On a robot's wrist, the bending reducer's output must turn the forked head. This cover links the two and closes the head's side.

Datum: the outer face of the head's cheek, outward positive. The cheek is Ø142 with a Ø120 bore, and has sixteen M4 threads on a 131 circle, 9 deep. The reducer's output is a Ø88 disc whose face stands at +4, with sixteen M5 threads on a 78 circle, 9 deep.

The reducer's fixed body, Ø98, ends at −2 inside the bore. The cover turns past it and must not touch.

Peak torque is 216 N m, either way. Keep within 25 of the datum, because the wrist has to enter narrow openings. Hands and hoses brush past; dust and coating mist settle on it. 200 a year.

The whole bending torque goes through this piece, so I check both screw circles for friction. Sixteen M5 at about 5.5 kN hold 16 × 5.5 × 0.15 × 0.039 m = 515 N m. Sixteen M4 at 3.4 kN on the larger circle hold 530. Both are more than twice the peak.

A recess of Ø88, 4 deep, centres the cover on the output disc. A 3 mm spigot centres it in the cheek. Inside, the spigot is opened to Ø106, which leaves 4 round the fixed body, and the face above stays 2 away from it.

The rim is 9 thick. The middle rises to 18 above the datum, which leaves 14 of metal over the disc for the larger screws. All heads are sunk flush or deeper, and the mouths of the holes are broken, so nothing catches a hose.

It is turned from 6061 bar, drilled from outside and painted.

The part in build123d (millimetres):

```python
"""J5 cover, turned about Z. The datum, the cheek's outer face, is z = -82, and outward is -Z."""

import math
from typing import NamedTuple
from build123d import *

SLIP, WIDE_SLIP = 0.03, 0.06  # off a spigot's or a shaft's diameter: up to 100, and above
LEAD = 0.5  # lead-in chamfer
MOUTH_BREAK = 0.3
BACKLASH = 0.1  # of a module
PRESSURE_ANGLE = 20
CLEARANCE = {4: 4.5, 5: 5.5, 6: 6.6, 8: 9, 10: 11, 12: 13.5, 16: 17.5}
COUNTERBORE = {4: 8, 5: 10, 6: 11, 8: 15, 10: 18, 12: 20, 16: 26}
DRILL_POINT = 140
OVER = Rot(180, 0, 0)


def polar(r, angle):
    return r * math.cos(math.radians(angle)), r * math.sin(math.radians(angle))


def outline(points, plane=Plane.XY):
    """A closed outline; a third figure rounds that corner."""
    with BuildSketch(plane) as sketch:
        Polygon(*[p[:2] for p in points], align=None)
        for p in points:
            if len(p) > 2:
                fillet(sketch.vertices().sort_by_distance((*p[:2], 0))[0], p[2])
    return Sketch([f if f.normal_at().dot(plane.z_dir) > 0 else -f for f in sketch.sketch.faces()])


def chamfered(points):
    """The corners of a turned profile (r, z); a third figure chamfers that corner."""
    corners = []
    for before, p, after in zip(points[-1:] + points[:-1], points, points[1:] + points[:1]):
        for q in (before, after) if len(p) > 2 else ():
            share = p[2] / math.dist(p[:2], q[:2])
            corners.append((p[0] + (q[0] - p[0]) * share, p[1] + (q[1] - p[1]) * share))
        if len(p) == 2:
            corners.append(p)
    return corners


def turn(points, mode=Mode.ADD, at=Location(), rounded=False):
    """Revolves a profile (r, z) about the Z of at. Marked corners are chamfered, or rounded on a casting."""
    plane = Plane(at)
    section = Plane(plane.origin, x_dir=plane.x_dir, z_dir=-plane.y_dir)
    revolve(outline(points if rounded else chamfered(points), section), Axis(plane.origin, plane.z_dir), mode=mode)


def shaft(d):
    """The radius of a spigot or shaft that slips into a bore of d."""
    return (d - (SLIP if d <= 100 else WIDE_SLIP)) / 2


class Holes(NamedTuple):
    """Like holes. Each place is a mouth, with its Z pointing out of the metal."""
    places: list
    d: float  # as drilled or reamed
    depth: float
    through: bool
    thread: float = 0
    pitch: float = 0
    threaded: float = 0  # depth of the thread
    sink: float = 0  # counterbore
    sunk: float = 0
    reamed: bool = False
    point: float = DRILL_POINT
    broken: float = 0  # chamfer of the mouth

    @property
    def mouth(self):
        return self.sink or self.thread or self.d


def clear(places, m, depth, sunk=0, sink=0):
    return Holes(places, CLEARANCE[m], depth, True, sink=sink or COUNTERBORE[m] * bool(sunk), sunk=sunk)


def deburred(holes):
    return holes._replace(broken=MOUTH_BREAK)


def circle(pcd, angles, z, up=True, at=Location()):
    """Places on a bolt circle: so many at even steps from half a step, or at the angles listed."""
    if isinstance(angles, int):
        angles = [360 * (k + 0.5) / angles for k in range(angles)]
    return [at * Pos(*polar(pcd / 2, a), z) * (Location() if up else OVER) for a in angles]


def hole_profile(h):
    r, wide, proud = h.d / 2, h.mouth / 2, 1.5
    mouth = [(0, proud), (wide + h.broken + proud, proud), (wide, -h.broken)] if h.broken else [(0, proud), (wide, proud)]
    if h.thread and h.threaded >= h.depth:
        return [*mouth, (wide, -h.depth), (0, -h.depth)]
    step = h.sunk or h.threaded
    point = 0 if h.through else r / math.tan(math.radians(h.point / 2))
    return [*mouth, *[(wide, -step), (r, -step)] * bool(step), (r, -h.depth), (0, -h.depth - point)]


def drill(table):
    """Cuts a table of holes into the piece that is being built."""
    for h in table.values():
        with BuildPart(mode=Mode.PRIVATE) as cutter:
            turn(hole_profile(h))
        with Locations(*h.places):
            add(cutter.part, mode=Mode.SUBTRACT)


def keyway(key, z0, z1):
    """Broached through a hub, on +X."""
    extrude(outline([(0, -key.width / 2), (key.roof, -key.width / 2), (key.roof, key.width / 2), (0, key.width / 2)], Plane.XY.offset(z0)), z1 - z0, mode=Mode.SUBTRACT)


def key_outline(key, z, play=0.0):
    with BuildSketch(Plane.YZ.offset(key.floor)) as sketch:
        with Locations((0, z)):
            SlotOverall(key.length - play, key.width - play, rotation=90)
    return sketch.sketch


def keyseat(key, z):
    """Milled into a shaft, on +X."""
    extrude(key_outline(key, z), key.height, mode=Mode.SUBTRACT)


def flank(module, teeth):
    """Points (radius, half the tooth's angle) up an involute flank: root, foot, pitch line, beyond the tip."""
    r, pressure = module * teeth / 2, math.radians(PRESSURE_ANGLE)
    base, root = r * math.cos(pressure), r - 1.25 * module

    def half(radius):
        roll = math.acos(min(base / radius, 1))
        return math.degrees((math.pi - BACKLASH) * module / 2 / (2 * r) + math.tan(pressure) - pressure - math.tan(roll) + roll)

    foot = max(base, root + 0.3 * module)
    return [(root, half(foot) + math.degrees(0.22 * module / root)), *[(radius, half(radius)) for radius in (foot, r, r + 1.05 * module)]]


def cut_teeth(gear):
    step = 360 / gear.teeth
    rising = [polar(r, a) for r, a in flank(gear.module, gear.teeth)]
    falling = [polar(r, step - a) for r, a in flank(gear.module, gear.teeth)]
    with BuildSketch(Plane.XY.offset(gear.z0), mode=Mode.PRIVATE) as gap:
        with BuildLine():
            ThreePointArc(*rising[1:])
            Polyline(rising[1], rising[0], falling[0], falling[1])
            ThreePointArc(*falling[1:])
            Polyline(rising[-1], polar(gear.tip + gear.module, step / 2), falling[-1])
        make_face()
    cutter = extrude(gap.sketch, gear.z1 - gear.z0, dir=(0, 0, 1), mode=Mode.PRIVATE)
    with PolarLocations(0, gear.teeth):
        add(cutter, mode=Mode.SUBTRACT)


J5_DRUM = 88
J5_FACE = -86
CHEEK_R, CHEEK_Y, CHEEK_BORE, CHEEK_PCD, CHEEK_SCREWS = 71, (-82, -54), 120, 131, 16
CAP_R, CAP_Y, CAP_PCD = 46, (-100, -91), 78
J5_COVER = [(0, CAP_Y[0]), (CAP_R, CAP_Y[0], 1), (CAP_R, CAP_Y[1]), (CHEEK_R, CAP_Y[1], LEAD), (CHEEK_R, CHEEK_Y[0], LEAD), (shaft(CHEEK_BORE), CHEEK_Y[0]), (shaft(CHEEK_BORE), CHEEK_Y[0] + 3, LEAD),
            (53, CHEEK_Y[0] + 3), (53, CHEEK_Y[0]), (J5_DRUM / 2, CHEEK_Y[0], LEAD), (J5_DRUM / 2, J5_FACE), (0, J5_FACE)]
J5_COVER_HOLES = {
    "cheek": deburred(clear(circle(CHEEK_PCD, CHEEK_SCREWS, CAP_Y[1], False), 4, CHEEK_Y[0] - CAP_Y[1], 4.2)),
    "output": deburred(clear(circle(CAP_PCD, CHEEK_SCREWS, CAP_Y[0], False), 5, J5_FACE - CAP_Y[0], 5.2))}
profile = J5_COVER
holes = J5_COVER_HOLES
gear = None
keyed = None
seats = ()
grooves = ()

with BuildPart() as piece:
    turn(profile)
    for section in grooves:
        turn(section, Mode.SUBTRACT)
    if gear:
        cut_teeth(gear)
    if keyed:
        keyway(*keyed)
    for seat in seats:
        keyseat(*seat)
    drill(holes)

result = piece.part
```
